A spin column's outlet nozzle must stay shut in storage, open by hand, and shut again between spins. This piece closes it. Heights are in mm above the nozzle's tip, with the column upright.

- Nozzle end: Ø2.6 at 0, a 90° cone to Ø3.8 at 0.6, then nearly plain to 1.25. The tip's wall is 0.6 thick.
- Nozzle thread: round, 4.5 × 0.75, from 1.25 to 6.6. Above it the column widens to Ø9 at 8.6.
- Hold 0.3 bar for 30 seconds.
- Close at about 80 N mm. The nozzle twists off at an estimated 200 N mm. A forced closure needs a stop.
- The column may be stood on this piece for a moment.
- It touches buffer, and ethanol when wiped.
- Quantity: 200,000 a year.

The nozzle's own cone is the natural sealing face, so the cap has a matching 90° seat and needs no washer. The floor lies 0.1 mm below the tip. The cone seals first, and the floor stops a cap that is forced. It limits the travel, not the torque: all of that still passes through the nozzle, which twists off at about 2.5 times the closing torque. The directions for use must therefore say finger-tight, with no tool.

The mouth reaches 5.0 mm up the nozzle. That engages five turns of thread and ends 1.6 mm short of the thread's top, well clear of the column.

I mould it in polypropylene. A knurl of 36 fine flutes on Ø7.4 gives grip, and it also lets a fluted sleeve hold the cap while the threaded core unscrews. Below the knurl is a six-sided end, 5.8 mm across flats. The draft runs both ways from where they meet, so the mould parts there.

A solid end would sink as it cools. A Ø3.4 hole from below leaves a 1.2 mm web under the floor and about the same wall at the flats.

The model, in build123d:

```python
"""Outlet cap, mouth up. Heights are from its closed end; the nozzle's tip comes at TALL_Z, 7.6 mm."""

from math import radians, tan
from build123d import *

DRAFT = 0.6  # degrees
TAPER = 2 * tan(radians(DRAFT))  # the same, on a diameter
BREAK = 0.2
ROOT_R = 0.3
TIP_D = 2.6
SPIGOT_H = 1.25
NOZZLE_D = 4.5
NOZZLE_PITCH = 0.75
NOZZLE_TURNS = 5
HEX_AF, HEX_H = 5.8, 3.5
KNURL_D, KNURL_TOP, KNURL_RIBS, KNURL_FLUTE_R = 7.4, 11.7, 36, 0.2
OUTLET_CAP_D, OUTLET_CAP_H = 6.8, 12.6
WEB, CORING_D = 1.2, 3.4
STOP_GAP = 0.1  # under the nozzle's tip: the cone seals first, and the floor stops a cap that is forced
SEAT_H = (NOZZLE_D - TIP_D) / 2  # the seat runs out into the thread, clear of the nozzle's
TALL_Z = OUTLET_CAP_H - NOZZLE_TURNS * NOZZLE_PITCH - SPIGOT_H


def half_section(*outline):
    """Sketch through (diameter, height) points, to revolve about Z."""
    with BuildSketch(Plane.XZ) as section:
        Polygon(*[(d / 2, z) for d, z in outline], align=None)
    return section.sketch


def rim(part, d, z):
    """The round edge of diameter d at height z."""
    circles = part.edges().filter_by(GeomType.CIRCLE)
    return circles.filter_by(lambda e: abs(2 * e.radius - d) < 0.01 and abs(e.arc_center.Z - z) < 0.01)


floor = TALL_Z - STOP_GAP
with BuildPart() as cap:
    # Knurled sleeve with a plain mouth
    with BuildSketch(Plane.XY.offset(HEX_H)):
        Circle(KNURL_D / 2)
    extrude(amount=KNURL_TOP - HEX_H, taper=DRAFT)
    with BuildSketch(Plane.XY.offset(HEX_H)):
        with PolarLocations(KNURL_D / 2 + KNURL_FLUTE_R / 4, KNURL_RIBS, start_angle=180 / KNURL_RIBS):
            Circle(KNURL_FLUTE_R)
    extrude(amount=KNURL_TOP - HEX_H, taper=-DRAFT, mode=Mode.SUBTRACT)
    with BuildSketch(Plane.XY.offset(KNURL_TOP)):
        Circle(OUTLET_CAP_D / 2)
    extrude(amount=OUTLET_CAP_H - KNURL_TOP)
    # Six-sided end, cored out
    with BuildSketch(Plane.XY.offset(HEX_H)):
        RegularPolygon(HEX_AF / 2, 6, major_radius=False)
    extrude(amount=-HEX_H, taper=DRAFT)
    with BuildSketch():
        Circle(CORING_D / 2)
    extrude(amount=floor - WEB, taper=DRAFT, mode=Mode.SUBTRACT)
    fillet(rim(cap, CORING_D - TAPER * (floor - WEB), floor - WEB), ROOT_R)
    # Floor, conical seat and threaded bore
    revolve(half_section(
        (0, floor), (TIP_D - 2 * STOP_GAP, floor), (NOZZLE_D, TALL_Z + SEAT_H),
        (NOZZLE_D, OUTLET_CAP_H), (0, OUTLET_CAP_H)), mode=Mode.SUBTRACT)
    chamfer(rim(cap, NOZZLE_D, OUTLET_CAP_H), BREAK)

result = cap.part
```
